All of a robot arm's supply comes in through one panel at the back of its base, and this is that panel. Take its middle as the datum, seen from outside.

The base has a flat bare frame round a window 118 wide and 196 high, corners 14. A 2 mm soft O-ring lies in the frame, centred 4 mm outside the window. There are eight M4 threads: x 0 and ±68, y 0 and ±107, none in the middle. The frame ends 75 mm to each side and 114 above.

It carries a power socket (M20 thread, nut 30 across flats), a signal socket (M16, nut 24), a vent (M12, nut 18) and an M4 earth screw, and must itself earth the base. Cables come up from the floor, so keep these in the lower half. Plugs are tightened by hand and may be pulled with 100 N. Coolant, IP67. 400 a year.

The panel must press a seal evenly between screws up to 107 mm apart, so stiffness decides. Steel bends about a third as much as aluminium of the same thickness. I take 2 mm stainless 304, laser cut and left bare: paint would break the earth path, and plain steel would rust in coolant.

The outline is 146 x 224 with 7 mm corners. It stays on the frame and leaves 5 mm from screw centre to the straight edges, and 4.2 mm at the rounded corners. The eight fixing holes and the earth hole are 4.5 mm.

The sockets and vent get round holes 0.5 mm over their threads: 20.5, 16.5 and 12.5. All four fittings are centred below the middle, and all their nuts fall inside the window. The closest two centres are 52 mm apart, which leaves room for fingers round a coupling. With no bends and no threads, the part needs only deburring on both faces after the laser, so that it lies flat, spares the fittings' seals and cuts no fingers.

CAD program (FreeCAD, mm):

```python
"""Connector panel."""

import FreeCAD as App
import Part
from FreeCAD import Vector

CLEARANCE = {2: 2.4, 2.5: 2.9, 3: 3.4, 4: 4.5, 5: 5.5, 6: 6.6, 8: 9, 12: 13.5}
PANEL_WIDTH = 146
PANEL_HEIGHT = 224
PANEL_CORNER = 7
PANEL_THICK = 2
PANEL_SCREWS = [(x, z) for x in (-68, 0, 68) for z in (-107, 0, 107) if x or z]
POWER_AT, SIGNAL_AT, VENT_AT, EARTH_AT = (-30, -15), (42, -30), (40, -82), (-42, -82)
POWER_THREAD = 20
SIGNAL_THREAD = 16
VENT_THREAD = 12


def drill(shape, spots, d, start, end):
    return shape.cut([Part.makeCylinder(d / 2, end - start, Vector(x, y, start)) for x, y in spots])


def make_connector_panel():
    panel = Part.makeBox(PANEL_WIDTH, PANEL_HEIGHT, PANEL_THICK, Vector(-PANEL_WIDTH / 2, -PANEL_HEIGHT / 2, 0))
    corners = [e for e in panel.Edges if e.BoundBox.ZLength > PANEL_THICK / 2]
    panel = panel.makeFillet(PANEL_CORNER, corners)
    panel = drill(panel, [*PANEL_SCREWS, EARTH_AT], CLEARANCE[4], 0, PANEL_THICK)
    for spot, thread in ((POWER_AT, POWER_THREAD), (SIGNAL_AT, SIGNAL_THREAD), (VENT_AT, VENT_THREAD)):
        panel = drill(panel, [spot], thread + 0.5, 0, PANEL_THICK)
    return panel


result = make_connector_panel()
Part.show(result)
```
